A small housing must hold the forward camera on a cleaning robot's front panel, aimed 24° below horizontal. Datum: the panel's surface on the centre line, 891 mm above the floor; the panel is nearly upright there.

The camera has a barrel of 20 mm, and a lens nose of 14.9 mm that stands 3 mm proud of the barrel's shoulder; the whole is 16.5 mm long. Its lead passes through a 26 mm opening in the panel, centred 6 mm below the datum. The panel ends 16 mm above the datum. From 17 mm a painted cowl takes over, about 1 mm further back, and leans back 7°. Another sensor's hood starts 35 mm below. Stay behind the bumper, 37 mm ahead.

The panel's face must show no screws. Splashes and wiping with detergent; no load but a careless hand. 1,500 a year.

The pod is an ABS injection moulding, glued to the panel so that no screw shows. Its face is 2.5 mm thick, and its sides are 2.6 to 3.4 mm, thickest at the foot.

It is a leaning cone, about 46 mm across at the foot and 32 mm at the face. The foot surrounds the 26 mm opening, is glued to the panel along the whole of its thin rim, and ends above the hood below. The face is tilted 24° down, so the camera is aimed by its own shoulder and needs no adjustment. The face's upper edge stands about 23.5 mm ahead of the panel, well behind the bumper.

The foot is cut to the panel's curve with 0.05 mm of gap, and seats on the panel alone. The pod is centred 8 mm below the datum to keep splashes out. Centred on the datum, its upper rim would reach 22.9 mm above it, past the panel's edge at 16 mm, and stand 1.2 to 1.6 mm clear of the cowl, so water running down the cowl would get in behind the camera. At 8 mm lower the whole rim lies on the panel, 1.1 mm below its edge and 3 mm above the hood. The camera's barrel, whose rear edge dips into the opening, clears the opening's lower edge by only 0.5 mm, so a jig on the panel's upper edge sets the pod's height while it is glued.

The lens hole is 15 mm, a close fit on the 14.9 mm nose. The sprue stands there and is drilled out with it, so no gate mark remains.

CAD program (build123d, mm):

```python
"""Front pod, drawn where it stands on the robot: x runs rearward, y to the robot's right, z up from the floor. The brief's datum is at (38.6, 0, 891)."""

import math
from functools import cache
from build123d import *

SUB = Mode.SUBTRACT
X, Y, Z = Vector(1, 0, 0), Vector(0, 1, 0), Vector(0, 0, 1)
POD_WALL = 2.5
FLOOR = 242
EAVE = 908
ROOF = 990
LOW_PLAN = (FLOOR, 24, 798, ((34, 120), (80, 191), (140, 239), (240, 278), (390, 294), (499, 286), (609, 256), (697, 212), (794, 128)))
HIGH_PLAN = (EAVE, 39, 756, ((48, 113), (88, 168), (145, 211), (243, 254), (385, 275), (503, 263), (600, 221), (675, 163), (752, 82)))
BODY = (LOW_PLAN, HIGH_PLAN)
POD_TILT = 24
FRONT_POD_Z = 883  # 8 below the datum, so that the whole rim lies on the panel


def xy(z=0):
    return Plane.XY.offset(z)


def facing(point, way, across=None):
    """A place at point whose z runs along way."""
    return Plane(origin=Vector(point), z_dir=Vector(way), x_dir=across and Vector(across)).location


def bore(places, d, depth=None):
    """Holes down the -z of each place, from 0.5 above it, in the part that is being built."""
    add([place * Solid.make_cylinder(d / 2, (depth or 12) + 0.5, xy(-(depth or 12))) for place in places], mode=SUB)


def flank(plans, z, inset=0):
    """The right side's curve at height z, inset along the wall's normal, with the x of nose and tail."""
    low, high = plans
    f, rise = (z - low[0]) / (high[0] - low[0]), high[0] - low[0]
    steps = [0]
    for p, q in zip(low[3], low[3][1:]):
        steps.append(steps[-1] + math.dist(p, q))
    leans = [Vector(*q) - Vector(*p) for p, q in zip(low[3], high[3])]
    pts = [Vector(*p, z) + lean * f for p, lean in zip(low[3], leans)]
    curve = Edge.make_spline(pts, parameters=steps).geom_adaptor()
    inward = [Vector(curve.DN(s, 1)).normalized().cross(Z) for s in steps]
    pts = [p + n * (inset * math.hypot(1, lean.dot(n) / rise)) for p, n, lean in zip(pts, inward, leans)]
    nose, tail = (low[i] + (high[i] - low[i]) * f + way * inset * math.hypot(1, (high[i] - low[i]) / rise) for i, way in ((1, 1), (2, -1)))
    return Edge.make_spline(pts, parameters=steps), nose, tail


@cache
def hull(plans, inset, z0, z1):
    wires = []
    for z in (z0, z1):
        right, nose, tail = flank(plans, z, inset)
        left = right.mirror(Plane.XZ)
        wires.append(Wire([Edge.make_three_point_arc(left @ 0, (nose, 0, z), right @ 0), right, Edge.make_three_point_arc(right @ 1, (tail, 0, z), left @ 1), left]))
    return Solid.make_loft(wires, ruled=True)


def body(inset):
    return hull(BODY, inset, FLOOR - 40 + inset, ROOF - inset)


def nose_x(y, z, plans=BODY):
    """x of the skin's front."""
    curve, nose, _ = flank(plans, z)
    return nose + ((curve @ 0).X - nose) * (y / (curve @ 0).Y) ** 2


POD_FACE = Location((0, -7, 17), (POD_TILT, 0, 0))


def pod_cone(inset):
    foot = Wire.make_circle(24.5 - inset * 1.1, xy(-3 - inset))
    return Solid.make_loft([foot, Wire.make_circle(16 - inset * 0.9, Plane(POD_FACE * Location((0, 0, -inset))))], ruled=True)


FRONT_POD = facing((nose_x(0, FRONT_POD_Z), 0, FRONT_POD_Z), -X, -Y)

with BuildPart() as pod:
    add(FRONT_POD * pod_cone(0))
    add([FRONT_POD * pod_cone(POD_WALL), body(-0.05)], mode=SUB)
    bore([FRONT_POD * POD_FACE], 15, 4)

result = pod.part
```
